The moulded nylon handle of a walk-behind truck is screwed to a steel tongue. Something must keep the screws from sinking into the nylon. 200 a year.

Datum: the middle of the screw pattern, on the floor inside the handle; y toward the operator's hands.

- Four M5 × 12 cap screws at (±22, ±17), tightened to 3 N·m, go down through the handle's 3 mm floor into threads in the 6 mm tongue.
- The floor is flat for x within ±34 and for y from −30 to +29.
- The operator may press down with 350 N at y = 115. The tongue ends at y = 29.
- Leads lie above, so edges and corners must not be sharp.
- Indoors, 5 to 40 °C.

At 3 N·m an M5 screw pulls about 3 kN. Its bare head would press on some 33 mm² of nylon at 90 MPa, and the nylon would creep until the screw is loose. The hand adds little: 350 N, 86 mm beyond the tongue's end, pulls the far screws with about 300 N each.

So one steel plate lies under all four heads. Through 2 mm of steel a head's pull spreads to a circle of about 12.5 mm, or some 100 mm², and the pressure falls to about 30 MPa. The handle's glass-filled nylon bears that, though it will settle a little and the screws will lose some of their pull. The plate measures 60 × 52 mm, and joining the four keeps it from turning or tipping. It fits the flat part of the floor with at least 3 mm to spare all round.

Two millimetres is a compromise. A thicker plate would spread the load further, but the 12 mm screws already spend 5 mm on plate and floor, and the other 7 fill the tongue's thread.

The holes are 5.5 mm and the corners have a radius of 5. It is laser-cut from DC01 and powder-coated. Powder draws thin over a sharp edge, so on a square-cut plate it alone would not spare the leads. The outline is therefore rounded by 0.5 mm before coating, on both faces, so the plate can go in either way up. The screws' heads cover the edges of the holes.

CAD program (FreeCAD, mm):

```python
"""Head clamp. Here the middle of the screw pattern is at y = -51, and y points away from the operator's hands; z = 0 is the floor."""

import FreeCAD as App
import Part
from FreeCAD import Vector


def corners(half_u, half_v, about=(0, 0)):
    return [(about[0] + i * half_u, about[1] + j * half_v) for i in SIDES for j in SIDES]


SIDES = (-1, 1)
CLEAR = {3: 3.4, 4: 4.5, 5: 5.5, 6: 6.6, 8: 9, 10: 11}  # clearance holes
HEAD_CLAMP_T = 2
HEAD_BOLTS = corners(22, 17, (0, -51))


def block(x0, x1, y0, y1, z0, z1, radius=0):
    box = Part.makeBox(x1 - x0, y1 - y0, z1 - z0, Vector(x0, y0, z0))
    if not radius:
        return box
    uprights = [e for e in box.Edges if abs(e.CenterOfMass.z - (z0 + z1) / 2) < 1e-4]
    return box.makeFillet(radius, uprights)


def holes(across, spots, depth):
    return [Part.makeCylinder(across / 2, depth, Vector(u, v, 0)) for u, v in spots]


(x, front), (_, back) = HEAD_BOLTS[:2]
clamp = block(x - 8, 8 - x, front - 9, back + 9, 0, HEAD_CLAMP_T, 5)
rims = [e for e in clamp.Edges if abs(e.CenterOfMass.z - HEAD_CLAMP_T / 2) > HEAD_CLAMP_T / 4]
clamp = clamp.makeFillet(0.5, rims)  # rounded before coating, to spare the leads
clamp = clamp.cut(holes(CLEAR[5], HEAD_BOLTS, HEAD_CLAMP_T))

result = clamp
Part.show(result)
```
